Between a drone's skid and its body runs a short leg that carries the landing load. At its lower end it enters a round socket of 28.3 mm bore, 22 mm deep, and must be secured there against pulling out. For this a 4.5 mm hole crosses the socket 11 mm above its floor, square to the plane of the leg's bend. From the socket the leg rises and then turns 70 degrees to lie level in a half-round seat of 28 mm diameter and 54 mm length. The lines of the two ends meet 71 mm from the socket's floor and 120 mm from the seat's near end. In a rough landing the ground pushes up with 740 N, as much as 216 mm outside the seat's near end. Cross ties take the sideways splay. The shop needs 200 a year.

One bent tube does this without a joint at the corner, where a weld would soften the metal. The seat sets the outside at 28 mm. With a 1.5 mm wall the landing load gives 740 N x 216 mm / 785 mm³ = 204 MPa, against about 240 MPa yield for 6061-T6. The tube is bent on a mandrel while still soft from solution treatment, and then aged to that strength; annealed tube would stay soft.

The bend has a 56 mm radius, twice the tube's diameter. It leaves 32 mm straight at the lower end: 22 mm for the socket and 10 mm clear of it. The level end runs through the whole seat and 5 mm beyond, so the clamp never bears on a cut edge.

A 4.5 mm cross hole, 11 mm from the lower end, takes an M4 bolt through the socket.

The part in FreeCAD (millimetres):

```python
"""Upper leg, drawn in the plane of the leaning skid: x runs along the aircraft from its middle, y up from the foot's axis.
The socket's floor is at x 249, y 491, and the seat's near end at x 105, y 558."""

import FreeCAD as App
import Part
from FreeCAD import Vector
from math import cos, radians, sin, tan

CLEAR = {3: 3.4, 4: 4.5, 5: 5.5, 6: 6.6, 8: 9, 10: 11}  # clearance holes, ISO 273
LEG_D = 28
LEG_WALL = 1.5
FOOT_D = 34
LEAN = 13.5
SPREAD = 20
FOOT_OUT = 428
COLLAR_Z = 494
LEG_TOP_Z = 560
LEG_BEND = 56
LEG_END_Y = 46
COLLAR_RIB = 2
COLLAR_PIN = 12


def sind(a):
    return sin(radians(a))


def cosd(a):
    return cos(radians(a))


def tand(a):
    return tan(radians(a))


def up_skid(z):
    """How far up the leaning skid the height z lies."""
    return (z - FOOT_D / 2) / cosd(LEAN)


def leg_y(z):
    return FOOT_OUT - up_skid(z) * tand(SPREAD)


Z = Vector(0, 0, 1)


def bent_tube(corners, radius):
    """The landing gear's tube along a flat path, round at its corner."""
    start, corner, end = corners
    back = (start - corner).normalize()
    ahead = (end - corner).normalize()
    half = back.getAngle(ahead) / 2
    arc_start = corner + back * (radius / tan(half))
    arc_end = corner + ahead * (radius / tan(half))
    arc_mid = corner + (back + ahead).normalize() * (radius / sin(half) - radius)
    path = Part.Wire([
        Part.LineSegment(start, arc_start).toShape(),
        Part.Arc(arc_start, arc_mid, arc_end).toShape(),
        Part.LineSegment(arc_end, end).toShape(),
    ])

    def sweep(r):
        section = Part.Wire([Part.Circle(start, corner - start, r).toShape()])
        return path.makePipeShell([section], True, False)

    return sweep(LEG_D / 2).cut(sweep(LEG_D / 2 - LEG_WALL))


LEG_LINE = Vector(-sind(SPREAD), cosd(SPREAD), 0)  # up a leg, in the skid's own plane


def on_leg(z):
    return Vector(leg_y(z), up_skid(z), 0)


def upper_leg_corners():
    return [on_leg(COLLAR_Z) + LEG_LINE * (COLLAR_RIB / 2), on_leg(LEG_TOP_Z), Vector(LEG_END_Y, up_skid(LEG_TOP_Z), 0)]


part = bent_tube(upper_leg_corners(), LEG_BEND)
pin = on_leg(COLLAR_Z) + LEG_LINE * COLLAR_PIN
part = part.cut(Part.makeCylinder(CLEAR[4] / 2, 2 * LEG_D, pin - Z * LEG_D, Z))

result = part
Part.show(result)
```
